This panel is the fixed front part of a round floor robot's top. It hides the deck and takes the push of a hand. 60,000 a year. x runs rearward from the body's centre; heights are above the deck.

- Top flush with the lid at 5.2 mm. The lid's edge runs across at x = −71.6 to y = ±118, then turns 46 degrees rearward, with a 24 mm corner. Leave a 0.8 mm seam.
- Clear a turret 83 mm across at x = −70.
- Frame an oval key panel at x = −138, 38 wide and 19 along x, and hold down its 2.9 mm high skirt.
- Show three lamps at x = −121, y = 0 and ±14.5.
- A bumper lip, 2.6 mm high, inner radius 162.2, slides 4 mm rearward beneath the edge and gives 2.5 mm to either side. Its four tongues reach in to 153.5; each is 5 degrees wide, and they lie 18 and 55 degrees either side of the nose.
- The 2.2 mm deck has six slots, 6.6 × 2.5, outer edges at (−135, ±50), (−88, ±112) and (−54, ±146). A ledge outside each has its underside at −4.7.
- No visible fasteners.

The panel is a visible plate that must go on without screws, so I mould it in ABS with its hooks in one piece.

The plate is 2.3 mm thick. Its underside lies 2.9 mm above the deck, which clears the bumper's lip by 0.3 mm and traps the key panel's skirt. Twelve ribs, 1.5 mm thick, stand on the deck. Eight carry a pressing hand over the middle of the plate. On their own they don't hold up its rear corners, which run on up to 67 mm past them: taken as a strip 25 mm wide, a corner pressed at its hook, 45 mm out, sinks the 2.9 mm to the deck under 3 × 2300 × 25.3 × 2.9 / 45³ = 6 N. So each corner has two ribs of its own, at y = ±138 from x = −72 to −54 and at y = ±149 from x = −48 to −43. They put a rib within 7 mm of the hook, and the bumper's lip, pushed back and aside, clears them by 1.3 mm. The corner's tip, 13 mm past them, still gives under a hard fingertip. Over the outer tongues the edge still lies about 20 mm from the nearest rib, and at y = ±74 about 28 mm, so a firm press there closes the 0.3 mm and holds the bumper until the hand lifts.

Six hooks, 6 mm wide and 1.6 thick, drop through the slots and catch under the ledges. Each bends 0.55 mm over a length of 7.6: 3 × 0.55 × 1.6 / (2 × 7.6²) = 2.3 % strain. ABS takes that once at assembly, but not again and again. The catch faces are therefore square, and the panel stays on. A sharp corner where the hooks meet the plate can double the strain there and crack them, so each root has a 0.8 mm radius on both faces, half the hook's thickness, which keeps the rise to about a fifth. The thicker root may leave a faint sink in the top above each hook. Side cores in the mould free the barbs.

The outer radius is 161.6 mm. The key opening has 0.15 mm of play all round, the lamp holes are 2 mm, and a 0.6 mm chamfer runs round the plate's upper outline.

CAD program (build123d, mm):

```python
"""Front panel. z is measured from the floor; the deck's top, the brief's zero, lies at z = 77.8."""

import math
from build123d import *

DRAFT = 0.6
SIDES = (-1, 1)  # left, right
DECK_LO, DECK = 75.6, 77.8
LID_LO, TOP = 80.7, 83
PANEL_R = 161.6
SEAM_X, SEAM_BEND_Y, SEAM_END, SEAM_R, SEAM_GAP = -72, 118, (-29, 160), 24, 0.8
PANEL_HOOKS = [(-135, 50), (-88, 112), (-54, 146)]  # each side
HOOK_W, HOOK_T, BARB, CATCH_Z = 6, 1.5, 0.55, DECK_LO - 2.5
HOOK_ROOT = 0.8  # radius where the hooks meet the plate
TURRET_X = -70
SURROUND_R = 41.5
KEY_X = -138
KEY_OVAL = (38, 19)
LAMPS = [(-121, y) for y in (-14.5, 0, 14.5)]


def polar(r, angle, about=(0, 0)):
    return about[0] + r * math.cos(math.radians(angle)), about[1] + r * math.sin(math.radians(angle))


def rect(x0, x1, y0, y1, r=0):
    with BuildSketch() as s:
        with Locations(((x0 + x1) / 2, (y0 + y1) / 2)):
            RectangleRounded(abs(x1 - x0), abs(y1 - y0), r) if r else Rectangle(abs(x1 - x0), abs(y1 - y0))
    return s.sketch


def patch(at, length, width, r=0):
    return rect(at[0] - length / 2, at[0] + length / 2, at[1] - width / 2, at[1] + width / 2, r)


def discs(d, *places):
    with BuildSketch() as s:
        with Locations(*(places or [(0, 0)])):
            Circle(d / 2)
    return s.sketch


def outline(*points):
    """A polygon; a corner with a third number is rounded to that radius."""
    turn = sum(a[0] * b[1] - a[1] * b[0] for a, b in zip(points, points[1:] + points[:1]))
    with BuildSketch() as s:
        Polygon(*[p[:2] for p in (points if turn > 0 else points[::-1])], align=None)
        for x, y, r in (p for p in points if len(p) > 2):
            fillet(s.vertices().sort_by_distance((x, y, 0))[0], r)
    return s.sketch


def link(a, ra, b, rb):
    """Two circles and the tangents between them."""
    way = math.degrees(math.atan2(b[1] - a[1], b[0] - a[0]))
    open_by = math.degrees(math.acos((ra - rb) / math.dist(a, b)))
    with BuildSketch() as s:
        with BuildLine():
            CenterArc(a, ra, way + open_by, 360 - 2 * open_by)
            CenterArc(b, rb, way - open_by, 2 * open_by)
            for turn in (way + open_by, way - open_by):
                Line(polar(ra, turn, a), polar(rb, turn, b))
        make_face()
    return s.sketch


def rounded(sketch, r, where=lambda v: True):
    with BuildSketch() as s:
        add(sketch)
        fillet([v for v in s.vertices() if where(v)], r)
    return s.sketch


def prisms(sketches, z0, z1, draft=0.0, on=Plane.XY):
    """Extrusions that have the sketch's size at z0 and narrow toward z1 by the draft."""
    solids = []
    for face in [f for s in (sketches if isinstance(sketches, list) else [sketches]) for f in s.faces()]:
        solid = Solid.extrude(face.moved(Location((0, 0, z0))), (0, 0, z1 - z0))
        if draft:
            walls = [f for f in solid.faces() if abs(f.normal_at().Z) < 0.5]
            solid = solid.draft(walls, Plane((0, 0, z0), z_dir=(0, 0, z1 - z0)), draft)
        solids.append(solid.moved(on.location))
    return solids


def pad(sketches, z0, z1, draft=0.0, on=Plane.XY):
    add(prisms(sketches, z0, z1, draft, on))


def pocket(sketches, z0, z1, draft=0.0, on=Plane.XY):
    add(prisms(sketches, z0, z1, draft, on), mode=Mode.SUBTRACT)


ALONG = Plane.YZ  # sketch in y and z, heights along +x


def bearing_of(a, b):
    return math.degrees(math.atan2(b[1] - a[1], b[0] - a[0]))


def ahead_of_seam(gap):
    """All that lies ahead of the seam between front panel and lid, moved back by gap."""
    way = bearing_of((SEAM_X, SEAM_BEND_Y), SEAM_END)
    bend = (SEAM_X + gap, SEAM_BEND_Y - gap * math.tan(math.radians(90 - way) / 2))
    far = polar(120, way, bend)
    return rounded(outline((-200, far[1]), far, bend, (bend[0], -bend[1]), (far[0], -far[1]), (-200, -far[1])), SEAM_R - gap, lambda v: abs(v.X - bend[0]) < 0.01)


def key_oval(by=0.0):
    reach = (KEY_OVAL[0] - KEY_OVAL[1]) / 2
    return link((KEY_X, -reach), KEY_OVAL[1] / 2 + by, (KEY_X, reach), KEY_OVAL[1] / 2 + by)


plan = (discs(2 * PANEL_R) & ahead_of_seam(-SEAM_GAP / 2)) - discs(2 * SURROUND_R + 1, (TURRET_X, 0))
with BuildPart() as panel:
    pad(rounded(plan, 0.8, lambda v: v.X > SEAM_X + 30), LID_LO, TOP)
    chamfer(panel.faces().sort_by(Axis.Z)[-1].edges(), 0.6)
    pocket([key_oval(0.15), discs(2, *LAMPS)], TOP, LID_LO)
    # ribs that stand on the deck, and snap hooks
    pad([rect(x0, x1, s * y - 0.75, s * y + 0.75) for x0, x1, y in ((-146, -108, 28), (-140, -80, 45), (-120, -76, 92), (-96, -76, 107), (-72, -54, 138), (-48, -43, 149)) for s in SIDES], LID_LO, DECK)  # the last two hold up the rear corner
    for x, y in PANEL_HOOKS:
        for s in SIDES:
            back, foot = y - HOOK_T - 0.1, HOOK_ROOT + 0.05  # the foot runs 0.5 into the plate
            hook = [(back - foot, LID_LO + 0.5), (y + foot, LID_LO + 0.5), (y + foot, LID_LO), (y, LID_LO, HOOK_ROOT), (y, CATCH_Z), (y + 0.05 + BARB, CATCH_Z), (y + 0.05 + BARB, CATCH_Z - 0.4),
                    (y - 0.2, CATCH_Z - 2), (y - HOOK_T, CATCH_Z - 2), (back, LID_LO, HOOK_ROOT), (back - foot, LID_LO)]
            add(prisms(outline(*[(s * u, *v) for u, *v in hook]), x - HOOK_W, x + HOOK_W, 0, ALONG)[0] & prisms(patch((x, s * y), HOOK_W, 8), LID_LO + 0.5, 70, DRAFT)[0])

result = panel.part
```
